A motor's encoder lead enters through a cap on the rear cover. Design the cap. Origin midway between its screws, on its rim; z up, y toward the motor's rear; mm.

- Flat below: x ±13.6, up to y 4.7. The rim stands 0.7 above it, on the feet of the screws' sleeves, with a gasket squeezed between.
- Ahead stands another cap, its rear edge at y −14.7 for x ±10.8, then cut back at 45° to x ±13.6. Stay below its top, z 12.3.
- Two M2.5×8 pan screws, heads 5 across, at x ±11; threads 5 deep from the flat. They must stay tight for years at 100 °C.
- Lead: 6.0 across, in a rubber sleeve of 7.4 with an 8.6 collar. It leaves toward the front, on the −x side.
- Its wires turn down at the origin.
- Resin is poured into the upturned cap, round the lead and a ring crimped on it, and must hold the lead against a pull.
- 20,000 a year; flame-retardant.

A lead leaving straight forward would hit the other cap only 3.6 mm ahead. So the front corners are cut at 45°, and the lead leaves square to one of them. It then runs parallel to the other cap's cut corner, at least 0.5 mm clear.

The cap is a shell of flame-retardant PBT with 30% glass, injection moulded, 9.1 mm high with walls of about 1.6 mm, but only 1 mm round the screw heads and 0.6 mm between the lead's hole and the rim. The sides lean inward, so it leaves the mould easily once a side core has been drawn from the lead's hole. The slanted face is nearly 10 mm wide and takes the 7.4 mm hole, centred at z 4.3. The set resin inside is larger than this hole, so the wall holds it when the lead is pulled.

Plastic creeps under a screw head at 100 °C. The screw holes are therefore 3.5 mm, for steel sleeves that are moulded in and carry the clamping force. Their 4.4 mm feet reach 0.7 mm below the rim and stand on the flat, so the soft gasket can't let the screws slacken. The seats lie at z 3.1, in side scallops 5.8 mm wide for the heads, which leaves 4.2 mm of screw in the cover.

The part in FreeCAD (millimetres):

```python
"""Feedback cap."""

import math
import FreeCAD as App
import Part
from FreeCAD import Vector

LIMITER_D = 3.5
CAP_HALF, CAP_WALL, CAP_SCREW_X, CAP_SCALLOP_D, SCALLOP_WALL = 13.6, 1.6, 11, 5.8, 1
FEEDBACK_CAP_H = 9.1
FEEDBACK_SEAT = 3.1
FEEDBACK_EXIT = (-9.3, -8.2, 4.3)
FEEDBACK_LEAD = 6
SLEEVE_WALL = 0.7
SLEEVE_NECK = 1.9
FEEDBACK_CAP = ((0, ((6.7, -11.1), (CAP_HALF, -4.2), (CAP_HALF, 2.9), (11.8, 4.7))),
                (2.9, ((6.6, -11), (13.5, -4.1), (13.5, 2.8), (11.7, 4.6))),
                (FEEDBACK_CAP_H, ((6.3, -10.6), (12.4, -4.5), (12.4, 2), (10.7, 3.7))))
UP = Vector(0, 0, 1)


def polar(r, angle):
    return r * math.cos(math.radians(angle)), r * math.sin(math.radians(angle))


def at_height(shape, z):
    """The edges of a shape that lie flat at that z."""
    return [e for e in shape.Edges
            if all(abs(v.Z - z) < 1e-4 for v in e.Vertexes) and abs(e.CenterOfMass.z - z) < 1e-4]


def cap_section(z, half, inset=0.0):
    radius = 0.8
    points = [Vector(x, y, z) for x, y in half] + [Vector(-x, y, z) for x, y in reversed(half)]
    corners = []
    for i, point in enumerate(points):
        before = (points[i - 1] - point).normalize()
        after = (points[(i + 1) % len(points)] - point).normalize()
        angle = before.getAngle(after)
        inward = before + after
        corner = point + inward * (inset / math.sin(angle))
        trim = radius / math.tan(angle / 2)
        middle = corner + inward * (radius / math.sin(angle) - radius / inward.Length)
        corners.append((corner + before * trim, middle, corner + after * trim))
    edges = []
    for i, (start, middle, end) in enumerate(corners):
        edges.append(Part.Arc(start, middle, end).toShape())
        edges.append(Part.LineSegment(end, corners[(i + 1) % len(corners)][0]).toShape())
    return Part.Wire(edges)


def screw_slots(width, height, z=0.0):
    """Round each screw, and open to the cap's side."""
    low = width / 2
    high = low + height * math.tan(math.radians(1))
    centre = Vector(CAP_SCREW_X, 0, z)
    slot_end = Part.makeCone(low, high, height, centre, UP, 180)
    slot_end.rotate(centre, UP, 90)
    profile = Part.makePolygon([centre + Vector(0, -low, 0), centre + Vector(0, low, 0),
                                centre + Vector(0, high, height), centre + Vector(0, -high, height),
                                centre + Vector(0, -low, 0)])
    slot = slot_end.fuse(Part.Face(profile).extrude(Vector(6, 0, 0))).removeSplitter()
    return [slot, slot.rotated(Vector(0, 0, 0), UP, 180)]


def cap_outside(rows, seat):
    height = rows[-1][0]
    part = Part.makeLoft([cap_section(z, half) for z, half in rows], True, True)
    part = part.makeFillet(0.7, at_height(part, height))
    return part.cut(screw_slots(CAP_SCALLOP_D, height, seat)).removeSplitter()


def cap_room(rows):
    (_, base), *_, (height, top) = rows
    ceiling = height - CAP_WALL + 0.2
    part = Part.makeLoft([cap_section(0, base, CAP_WALL), cap_section(ceiling, top, CAP_WALL - 0.2)], True, True)
    part = part.makeFillet(0.5, at_height(part, ceiling))
    return part.cut(screw_slots(CAP_SCALLOP_D + 2 * SCALLOP_WALL, height)).removeSplitter()


rows = FEEDBACK_CAP
seat = FEEDBACK_SEAT
lead = FEEDBACK_LEAD

part = cap_outside(rows, seat).cut(cap_room(rows)).removeSplitter()
part = part.cut([Part.makeCylinder(LIMITER_D / 2, seat, Vector(x, 0, 0))
                 for x in (-CAP_SCREW_X, CAP_SCREW_X)]).removeSplitter()

# Where a lead leaves its cap: out points outward.
out = Vector(*polar(1, -135), 0)
sleeve = Part.makeCylinder(lead / 2 + SLEEVE_WALL, SLEEVE_NECK + 1)
sleeve.Placement = App.Placement(Vector(*FEEDBACK_EXIT) - out * SLEEVE_NECK,
                                 App.Rotation(UP, out.cross(UP), out, "ZXY"))
part = part.cut(sleeve).removeSplitter()

result = part
Part.show(result)
```
